- The outermost ring round the rod of a food-line air cylinder: it wipes water and dirt off as the rod goes back in.
- Seat in the nose, measured from its floor outward: 22 mm bore, 5 mm deep to the nose's tip, with a 22.7 mm groove over the first 1.5 mm. The floor is open inside 20.8 mm. It must not stand out of the nose.
- Rod: 11.95 mm, ground, up to 1 m/s.
- A 14 x 2 mm fluorocarbon O-ring is to be housed in it from outside, to keep the wiping edge on the rod as it wears.
- It carries no air pressure, but must stay put under a hose and under the drag of the rod.
- Daily washing removes the rod's grease. Water must not pass round the outside.
- 20,000 a year, -20 to +80 °C.

The rod is washed dry every day, so the wiping edge has to slide without grease and bear cleaners. HDPE does both, and at 20,000 a year it is moulded to shape.

The lip is 11.75 mm across as moulded, 0.2 mm under the rod. Pressing the ring into the nose closes it by about as much again. HDPE creeps, so the O-ring sits in a face groove 1.6 mm wide and 2.4 mm deep round the lip, squeezed by 20%, and keeps pushing inward.

Outside, a band of 22.2 mm is 0.2 mm tight in the seat and keeps wash water from passing. Below it, a 22.6 mm barb, 1.45 mm long, snaps into the groove. The skirt behind the barb is hollowed to 19.2 mm, so it can flex inward on the way in.

At 4.8 mm long, it ends 0.2 mm inside the nose.

CAD program (OpenSCAD, mm):

```openscad
// Scraper. The preload ring in its face groove keeps the lip on the rod as it wears.

$fn = 96;
eps = 0.01;

scraper_d = 22;
scraper_length = 4.8;
scraper_groove_d = 22.7;
barb_length = 1.45;
scraper_wall = 1.1;
scraper_grip = 0.2;
scraper_press = 0.2;     // on diameter: the press in the nose seals there, and closes the lip to 0.4 under the rod
scraper_draft = 0.6;
scraper_skirt_d = 19.2;
scraper_r = 0.4;
preload_ring = [14, 2];
preload_groove_w = 1.6;
preload_depth = 2.4;
rod_d = 12;
rod_play = 0.05;

function reverse(points) = [for (i = [len(points) - 1:-1:0]) points[i]];

// The half section of a round piece, from [diameter, z] corners.
module half_section(points) {
    polygon([for (p = points) [p[0] / 2, p[1]]]);
}

// Two corners of a drafted boss or core that narrows from start to end.
function tapered(d, start, end, angle) =
    [[d, start], [d - 2 * abs(end - start) * tan(angle), end]];

// z = 0 on the floor of its seat: a barbed skirt, and a band that is pressed into the nose and seals there.
function scraper_outside() =
    let (barb_d = scraper_groove_d - 0.1, tight = scraper_d + scraper_press)
    [
        [scraper_d - 0.4, 0],
        [barb_d, barb_length - 0.4],
        [barb_d, barb_length],
        each tapered(tight, barb_length, scraper_length - 0.4, scraper_draft),
        [scraper_d - 0.05, scraper_length]
    ];

// The hollow of the skirt, and the lip.
function scraper_inside() =
    let (under = scraper_length - preload_depth - scraper_wall,
         lip = rod_d - rod_play - scraper_grip)
    [
        [scraper_skirt_d, 0],
        for (a = [0:7.5:90])
            [scraper_skirt_d - 2 * scraper_r * (1 - cos(a)), under - scraper_r * (1 - sin(a))],
        [rod_d + 0.6, under],
        [rod_d + 0.4, under + scraper_wall],
        [lip, scraper_length - 0.6],
        [lip, scraper_length]
    ];

// The groove for the preload ring, with a rounded floor and open at the top.
module preload_groove() {
    translate([(preload_ring[0] + preload_ring[1] - preload_groove_w) / 2, scraper_length - preload_depth])
        offset(r = scraper_r) offset(delta = -scraper_r)
            square([preload_groove_w, preload_depth + scraper_r + eps]);
}

module scraper() {
    rotate_extrude()
        difference() {
            half_section(concat(scraper_outside(), reverse(scraper_inside())));
            preload_groove();
        }
}

scraper();
```
